Plastic pellets are sucked into a small vessel above an extruder and fall out below. This part is the vessel's upright wall. Heights are from its lower rim.

- Below, a cone with a rim 168 mm across is welded on.
- On top, at 180 mm, sits a suction head weighing 3.2 kg. It fits a 168 mm wall, and its filter hangs 70 mm down inside. Three lugs take M4 screws 42 mm below the upper rim, at 30°, 150° and 270°.
- A 32 mm inlet tube is welded in at 135°. It should enter low, clear of the filter, and slope down inward by 15°.
- The wall has to withstand full vacuum and the wear of pellets.
- No rust may reach the plastic.

We need 50 a year.

Standard 304 stainless pipe, 168 × 2 mm, fits both neighbours as it comes, so the piece only needs sawing to 180 mm and drilling. Stainless keeps rust out of the pellets and welds to the cone and inlet.

Vacuum is no danger to the 2 mm wall. A long tube of this size would buckle at 2 × 193,000 / 0.91 × (2 / 166)³ = 0.74 MPa, seven times the outside air pressure.

The inlet hole is 32.2 mm, centred 45 mm up and drilled at the 15° slope. It ends well below the filter, which reaches down to 110 mm. A 2 mm wall is too thin for good M4 threads, so the three holes at 138 mm are 6 mm wide and take rivet nuts.

CAD program (CadQuery, mm):

```python
"""Receiver body."""

import math
import cadquery as cq

FEED_TUBE = (32, 1.5)
RECEIVER_TUBE = (168, 2)
RECEIVER_HEIGHT = 180
INLET_Z = 45
INLET_BEARING = 135
INLET_SLOPE = 15
LOADER_LUGS = (30, 150, 270)
RIVET_NUT = (6, 10)

d, wall = RECEIVER_TUBE
slope = math.radians(INLET_SLOPE)

casting = cq.Workplane("XY").circle(d / 2).circle(d / 2 - wall).extrude(RECEIVER_HEIGHT)

inlet_plane = cq.Plane(
    origin=(d / 2, 0, INLET_Z),
    xDir=(0, 1, 0),
    normal=(math.cos(slope), 0, math.sin(slope)),
)
inlet_hole = (
    cq.Workplane(inlet_plane)
    .workplane(offset=5)
    .circle((FEED_TUBE[0] + 0.2) / 2)
    .extrude(-15)
    .rotate((0, 0, 0), (0, 0, 1), INLET_BEARING)
)

rivet_hole = (
    cq.Workplane("YZ", origin=(d / 2, 0, RECEIVER_HEIGHT - 42))
    .circle(RIVET_NUT[0] / 2)
    .extrude(3, both=True)
)

result = casting.cut(inlet_hole)
for turn in LOADER_LUGS:
    result = result.cut(rivet_hole.rotate((0, 0, 0), (0, 0, 1), turn))
```
